- Carries two folding blades on a drone motor, turning either way at up to 6,500 rpm.
- Datum: rotor axis, and the motor's flat top at z = 0.
- Motor: a 4 mm shaft stands 5 mm proud, with an M2.5 thread in its end. Two M2 threads lie at y ±7.3.
- Blades pivot at x ±10.5 on shoulder screws with M3 threads, 4 mm long, that enter from above. Blade roots are 10 mm across and 4 thick, on 0.5 mm washers.
- A top plate holds the screws' upper ends. It must sit 5.2 mm above the washers' seat, clamped by a screw into the shaft.
- Blades swing freely to 90° either way, and must not swing much further.
- Loads: 210 N outward per blade, 13 N thrust, 0.25 N m torque.
- 12,000 a year.

The blades' pull of 210 N rules the shape, so a straight bar joins the two pivots. It is 8.4 mm wide and 4.6 high. Beside each 4 mm insert hole about 20 mm² remain, and if the bar took all the pull it would see 11 MPa of tension. But the blades pull 4.8 mm above the bar's middle, and this 1.0 N m would bend the remaining 4.4 x 4.6 mm with another 65 MPa. Moist PA6-GF30 breaks at about 110 MPa, so it would hold these 76 MPa by a factor of only 1.4. The top plate holds the screws' upper ends and takes part of the load off the bar, so the hub must never run without it. With the plate, moulded PA6-GF30 suits, with brass inserts for the M3 threads.

A 21 mm disc spreads the load on the motor. It is only 2.5 mm thick, so the 2 mm heads of the M2 screws end at 4.5 mm, 0.6 under the swinging blades. These screws share the torque at 17 N each.

The centre block rises to 9.8 mm and sets the top plate's height. At 10.1 x 9 mm it also stops the blades about 6° past square. A bore 5.2 mm deep centres the hub on the shaft. The part is symmetrical, so it serves both directions of rotation.

CAD program (build123d, mm):

```python
"""Propeller hub."""

from functools import cache
from math import radians, tan
from build123d import *

SCREW_HOLE = 2.9
SHAFT_D = 4
HUB_D = 21
HUB_DISC = 2.5
HUB_BAR = 4.6
HUB_POST = 9.8
HUB_SCREW_R = 7.3
BLADE_PIVOT = 10.5
ROOT_D = 10


def slope(angle):
    return tan(radians(angle))


def rect(x0, x1, y0, y1):
    (x0, x1), (y0, y1) = sorted((x0, x1)), sorted((y0, y1))
    return [(x0, y0), (x1, y0), (x1, y1), (x0, y1)]


def inset(outline, by):
    """An outline moved inward, with sharp corners."""
    points = [Vector(*p) for p in outline]
    turn = 1 if sum(a.cross(b).Z for a, b in zip(points, points[1:] + points[:1])) > 0 else -1
    normals = [Vector(0, 0, turn).cross(b - a).normalized() for a, b in zip(points, points[1:] + points[:1])]
    return [tuple(p + (a + b) * (by / (1 + a.dot(b))))[:2] for p, a, b in zip(points, normals[-1:] + normals, normals)]


def skinned(rings):
    """A solid through polygons of equal corner count."""
    rings = [[Vector(*p) for p in ring] for ring in rings]
    faces = [Face(Wire.make_polygon(ring)) for ring in (rings[0], rings[-1])]
    for low, high in zip(rings, rings[1:]):
        for a, b, c, d in zip(low, low[1:] + low[:1], high[1:] + high[:1], high):
            flat = abs((b - a).cross(d - a).normalized().dot(c - a)) < 1e-8
            faces.append(Face(Wire.make_polygon([a, b, c, d])) if flat else Face.make_surface_from_curves(Edge.make_line(a, b), Edge.make_line(d, c)))
    return Solid(Shell(faces))


def prism(outline, z0, z1, lean=0.0):
    """An outline at z0, drawn to z1 and narrowing by the draft angle on its way."""
    return skinned([[(*p, z0) for p in outline], [(*p, z1) for p in inset(outline, abs(z1 - z0) * slope(lean))]])


def block(x0, x1, y0, y1, z0, z1, lean=0.0):
    return prism(rect(x0, x1, y0, y1), z0, z1, lean)


def rod(x, y, d, z0, z1, lean=0.0):
    """A round boss or hole of diameter d at z0, narrowing toward z1 by the draft angle."""
    length, start = abs(z1 - z0), Plane((x, y, z0), z_dir=(0, 0, z1 - z0))
    return Solid.make_cone(d / 2, d / 2 - length * slope(lean), length, start) if lean else Solid.make_cylinder(d / 2, length, start)


BAR_W = 8.4
POST = (2 * BLADE_PIVOT - ROOT_D - 0.9, 9)  # the blades stop against it


@cache
def make_propeller_hub():
    with BuildPart() as hub:
        with BuildSketch():
            Circle(HUB_D / 2)
        extrude(amount=HUB_DISC, taper=2)
        with BuildSketch():
            SlotCenterToCenter(2 * BLADE_PIVOT, BAR_W)
        extrude(amount=HUB_BAR, taper=1)
        add(block(-POST[0] / 2, POST[0] / 2, -POST[1] / 2, POST[1] / 2, 1, HUB_POST, 0.6))
        with Locations((BLADE_PIVOT, 0, HUB_BAR), (-BLADE_PIVOT, 0, HUB_BAR)):
            Hole(4 / 2, HUB_BAR)  # for M3 inserts
        with Locations((0, HUB_SCREW_R, HUB_DISC), (0, -HUB_SCREW_R, HUB_DISC)):
            Hole(2.2 / 2, HUB_DISC)
        add([rod(0, 0, SCREW_HOLE, 0, HUB_POST, 0.6), rod(0, 0, SHAFT_D + 0.04, 5.2, 0, -0.6)], mode=Mode.SUBTRACT)
    return hub.part


result = make_propeller_hub()
```
